Keep coolant splash out of a motor's terminal box, at the joint between box and lid. The box is opened now and then for wiring, and the seal must not drop out or get lost.

Measure from the middle of the box's flat flange. The flange is flat from 88 × 107 mm, where its inner bend ends, out to 99 × 119 mm; the inner outline sits 1.7 mm toward one end. Inside the lid's skirt there is 100.6 × 120 mm. Four nuts stand on the flange, 7.9 mm across and 2 mm high, on a pattern of 85 × 104 mm. The lid, of thin sheet, is screwed down until it rests on them. At the corners the flange is wider and reaches further in.

Oil and emulsion, up to 60 °C. One per pump, 10,000 a year.

Thin sheet can't press hard on a firm seal without bowing between its four screws, so the gasket is soft: closed-cell nitrile foam, 3 mm thick. Nitrile withstands oil and emulsion at 60 °C, where the common EPDM foam would swell in the oil. The nuts stop the lid at 2 mm, so it is always squeezed by a third, however hard the screws are turned.

The frame is 100 × 118 mm outside, just inside the lid's skirt, with an 88 × 107 mm window. That leaves a band 6 mm wide along the sides and 5.5 mm at the ends, of which 3.8 mm lies on flat metal at one end.

The nuts would cut into the inner edge of such a band and leave only 3 mm of it. The window's corners therefore have a 23 mm radius, which widens the foam there, and 7.9 mm holes fit round the nuts with at least 3 mm of foam on every side.

It is die cut in one piece, so there is no joint to leak. An adhesive back holds it to the box when the lid comes off.

The model, in CadQuery:

```python
"""Lid gasket."""

import cadquery as cq

FOAM_T = 3
LID_GASKET = (100, 118, 7)
LID_WINDOW = (88, 107, 23)
LID_SCREWS = (85, 104)
CLINCH_D = 7.9


def rounded_plate(width, height, radius, thickness):
    """A flat piece with rounded corners, standing on XY."""
    return (
        cq.Workplane("XY")
        .rect(width, height)
        .extrude(thickness)
        .edges("|Z")
        .fillet(radius)
    )


result = (
    rounded_plate(*LID_GASKET, FOAM_T)
    .cut(rounded_plate(*LID_WINDOW, FOAM_T))
    .faces(">Z")
    .workplane(origin=(0, 0, FOAM_T))
    .rarray(*LID_SCREWS, 2, 2)
    .hole(CLINCH_D)
)
```
